- Keeps the outer rings of a wheel's two bearings apart inside the turning hub.
- Hub bore: 89.98 mm diameter.
- Bearing outer rings: 90 mm outside, 79 mm inside at their side faces, with 1 mm edge chamfers. The gap between them is 20 mm.
- A fixed collar of 78 mm diameter stands inside the ring and must not touch it.
- Side thrust from the wheel flange: up to 5 kN along the axis.
- It runs in grease, and must slide in and out of the hub by hand.
- 200 a year.

Length is the size that matters: 20 mm, with both faces square, so that the bearings sit true. The outside is 89.7 mm, which slides in the hub with 0.28 mm to spare and leaves the locating to the bearings.

The bore is 80 mm. That clears the fixed collar by 1 mm all round, and still leaves a wall of 4.85 mm that bears on the outer rings alone. Between the chamfers about 930 mm² of each end touches the bearing, so 5 kN presses it with about 5 MPa.

Edges have 0.5 mm chamfers, to enter the bore without scraping it. Turning from C45 tube wastes little metal and gives both faces the accuracy they need. With grease round it, an oiled surface is protection enough.

CAD program (CadQuery, mm):

```python
"""Distance ring."""

import cadquery as cq

BEARING_D = 90
BEARING_LIP = 79
BEARING_GAP = 20
RING_D, RING_BORE = BEARING_D - 0.3, BEARING_LIP + 1
outer = RING_D
bore = RING_BORE
length = BEARING_GAP
edge = 0.5

result = (
    cq.Workplane("XY")
    .circle(outer / 2)
    .circle(bore / 2)
    .extrude(length)
    .edges("%CIRCLE")
    .chamfer(edge)
)
```
